This pinion spins freely on a fixed, hardened 2.0 mm pin in a servo's gear train, at up to 6,750 rpm in grease. From its lower end as zero, a brass wheel with a 3.5 mm round bore, 1.0 mm thick, is to be fixed on it at 0 to 1.0 mm and brings 35 mN·m in a stall; a 45-tooth wheel of module 0.3, 20° pressure angle and shift −0.4 meshes with it at 1.2 to 2.6 mm, its axis 8.55 mm away; another gear turns on the same pin from 2.8 mm upwards. The yearly need is 3,000.

Twelve teeth fit the centres: 2 × 8.55 / 0.3 − 45. A shift of +0.4 thickens them at the root and matches the wheel. The root diameter is then 3.09 mm, which leaves 0.53 mm of wall round a 2.03 mm running bore.

With so thin a wall I want strong steel but no distortion from hardening. The mesh carries 35 / 1.8 = 19.4 N, about 130 MPa in bending over the 1.4 mm face, so bar of 42CrMo4 tempered beforehand will do.

The teeth are hobbed over the whole 2.75 mm. Over the lowest 1.0 mm they are then cut down to 3.53 mm, 0.03 mm over the wheel's bore. The stumps left there bite into the brass, and the full teeth above form a shoulder that seats the wheel square. The upper end stays 0.05 mm below the next gear.

The model, in CadQuery:

```python
"""First pinion."""

import math
import cadquery as cq

STAGES = [
    (0.3, 9, 44, 0.3, 0.018),
    (0.3, 12, 45, 0.4, 0.018),
    (0.3, 12, 45, 0.4, 0.012),
    (0.4, 13, 40, 0.3, 0.008),
]
PRESSURE_ANGLE = 20
PINIONS = [dict(module=m, teeth=small, shift=shift, backlash=backlash) for m, small, large, shift, backlash in STAGES]
END_PLAY = 0.05
FIRST_Z = 14.7
FIRST_FACE = 1.0
THIRD_PINION_Z = 17.5
SMALL_STUB_D = 3.5
STUB_GRIP = 0.03
PIN_D = 2.0
GEAR_BORE = PIN_D + 0.03


def tip_d(module, teeth, shift, **_):
    return module * (teeth + 2 + 2 * shift)


def toothed(module, teeth, shift, backlash):
    """Outline of an involute gear, with one tooth on +X."""
    alpha = math.radians(PRESSURE_ANGLE)
    pitch_r = module * teeth / 2
    base_r, root_r = pitch_r * math.cos(alpha), pitch_r - module * (1.25 - shift)
    tip_r = tip_d(module, teeth, shift) / 2
    thickness = module * (math.pi / 2 + 2 * shift * math.tan(alpha)) - backlash

    def half_angle(r):
        roll = math.acos(min(base_r / r, 1))
        return thickness / (2 * pitch_r) + math.tan(alpha) - alpha - math.tan(roll) + roll

    def point(r, angle):
        return r * math.cos(angle), r * math.sin(angle)

    radii = [root_r + (tip_r - root_r) * k / 5 for k in range(6)]
    step = math.tau / teeth
    outline = cq.Workplane("XY").moveTo(*point(root_r, -half_angle(root_r)))
    for k in range(teeth):
        mid = k * step
        rising = [point(r, mid - half_angle(r)) for r in radii]
        falling = [point(r, mid + half_angle(r)) for r in reversed(radii)]
        outline = (
            outline.spline(rising[1:], includeCurrent=True)
            .threePointArc(point(tip_r, mid), falling[0])
            .spline(falling[1:], includeCurrent=True)
            .threePointArc(point(root_r, mid + step / 2), point(root_r, mid + step - half_angle(root_r)))
        )
    return outline.close()


FIRST_PINION_L = THIRD_PINION_Z - END_PLAY - FIRST_Z
teeth = PINIONS[1]
length = FIRST_PINION_L
bore = GEAR_BORE
stub_d = SMALL_STUB_D
stub = (0, FIRST_FACE)

stub_ring = (
    cq.Workplane("XY", origin=(0, 0, stub[0]))
    .circle(tip_d(**teeth))
    .circle((stub_d + STUB_GRIP) / 2)
    .extrude(stub[1] - stub[0])
)

result = (
    toothed(**teeth)
    .extrude(length)
    .cut(stub_ring)
    .faces(">Z")
    .workplane(origin=(0, 0, length))
    .hole(bore)
)
```
